When an operator fills a spraying drone's tank from cans, leaves and grit must stay out. This part goes into the filler neck and is lifted out by hand for rinsing.

- Neck: round mouth of 74 mm, with a flat lip around it.
- On the lip also lies a sealing ring with an 82 mm hole. The screwed cap presses it to 1.7 mm, and the cap must seal with this part in place.
- Below the lip, 150 mm are free.
- While the tank fills, its air can leave only through this mouth.
- It holds back grit over 1.5 mm; a finer filter follows before the pumps.
- 40 L must run through in two minutes.
- Pesticides of all kinds; 1,200 a year.

A basket that hangs by its rim needs no fastening. The rim is 80 mm across, inside the sealing ring, and 1.5 mm thick, 0.2 mm less than the pressed ring, so the cap still seals.

The body starts at 73 mm, loose in the mouth, and tapers to 65 mm at 50 mm depth. That taper also frees it from the mould. PP resists the chemicals and moulds well in the 1.5 mm floor.

The floor has 17 slots, 1.2 mm wide, which hold back the grit. Their lengths add up to 790 mm, so the open area is about 950 mm². With the basket full and the air free to leave, water would pass at about 0.6 m/s: 0.56 L/s, or 40 L in some 70 seconds.

The air needs a way out of its own, for the wall is solid and water covers the slots. A whole rim would close the mouth all round, and the trapped air would hold the water back until it lifted the basket, at a pressure of about 44 mm of water. The 7 mm of head that remain would pass some 0.2 L/s, so 40 L would take over three minutes. The rim is therefore cut back to the 73 mm body in four evenly spaced notches, each 38 mm long. The air leaves there through the gap round the body, which is 1 mm at its widest and so still holds back the grit. The gap is 0.5 mm on average, so the four notches open about 76 mm² of it. To pass 0.5 L/s of air, that takes about 10 mm of head. The other 40 mm drive the water through the slots at about 0.53 m/s: 0.5 L/s, or 40 L in some 80 seconds. That leaves room for partly blocked slots. All slots and notches point along the mould's opening, so it needs no slides.

The part in build123d (millimetres):

```python
"""Strainer. A slotted basket that hangs on the filler's lip"""

import math
from build123d import *

FILLER_MOUTH = 74


def turned(outline):
    """A piece of revolution about Z, from its (radius, z) outline; a third size rounds that corner."""
    with BuildPart() as piece:
        with BuildSketch(Plane.XZ) as section:
            Polygon(*[corner[:2] for corner in outline], align=None)
            for r, z, radius in (corner for corner in outline if len(corner) > 2):
                fillet(section.vertices().sort_by_distance((r, z, 0))[0], radius)
        revolve(axis=Axis.Z)
    return piece.part


r = FILLER_MOUTH / 2 - 0.5
with BuildPart() as basket:
    add(turned([(0, -50), (r - 4, -50), (r, 0), (r + 3.5, 0), (r + 3.5, 1.5), (r - 1.5, 1.5), (r - 5.4, -48.5), (0, -48.5)]))
    with BuildSketch(Plane.XY.offset(-50)):
        for k in range(-8, 9):
            with Locations((0, 3.2 * k)):
                Rectangle(2 * math.sqrt((r - 8) ** 2 - (3.2 * k) ** 2), 1.2)
    extrude(amount=1.5, mode=Mode.SUBTRACT)
    with BuildSketch():  # notches in the rim, which let the tank's air out as it fills
        with PolarLocations(r - 6, 4, start_angle=45):
            Rectangle(12, 38, align=(Align.MIN, Align.CENTER))
        Circle(r, mode=Mode.SUBTRACT)
    extrude(amount=1.5, mode=Mode.SUBTRACT)

result = basket.part
```
